- Keeps workshop dust out of a fan-cooled electronics cabinet. It is taken out, washed and put back many times.
- It lies flat behind a side panel, between a closed-cell gasket and a steel frame that stand 4 mm apart.
- Datum: middle of the screen, in mm. The gasket's air window is 232 x 84.
- Four spacers, 6 across, cross the gap at (±123,±45) and set its width.
- The cabinet wall's opening round it is 320 x 122.
- Air: at most 16 L/s through one screen, from the gasket towards the frame. No air may slip past the rim.
- Dry rooms of -10 to 50 °C.
- 800 a year.

Open-cell foam filters, can be washed, and fills an uneven gap by itself. The grade has 20 cells to the inch.

The sheet is 6 mm thick for a gap of 4 mm. Squeezed by a third, it presses on gasket and frame all round, so air finds no way past the rim.

At 260 x 104 mm it overlaps the air window by 14 mm at the ends and 10 mm along the sides, and still lifts freely out of the wall's opening. Through the 232 x 84 mm window the air moves at 0.016 / 0.0195 = 0.8 m/s at most.

Four 6 mm holes slip over the spacers. They locate the screen, so it goes back in the same place after each wash. Each hole keeps 4 mm of foam to the edges.

One stroke of a steel-rule die cuts the outline and the holes together.

The model, in CadQuery:

```python
"""Dust screen."""

import cadquery as cq

PANEL_R = 4
SCREEN = (260, 104)
SCREEN_STUDS = (246, 90)
SPACER_D = 6
SCREEN_T = 6


result = (
    cq.Workplane("XY")
    .rect(*SCREEN)
    .extrude(SCREEN_T)
    .edges("|Z")
    .fillet(PANEL_R)
    .faces(">Z")
    .workplane(origin=(0, 0, SCREEN_T))
    .rarray(*SCREEN_STUDS, 2, 2)
    .hole(SPACER_D)
)
```
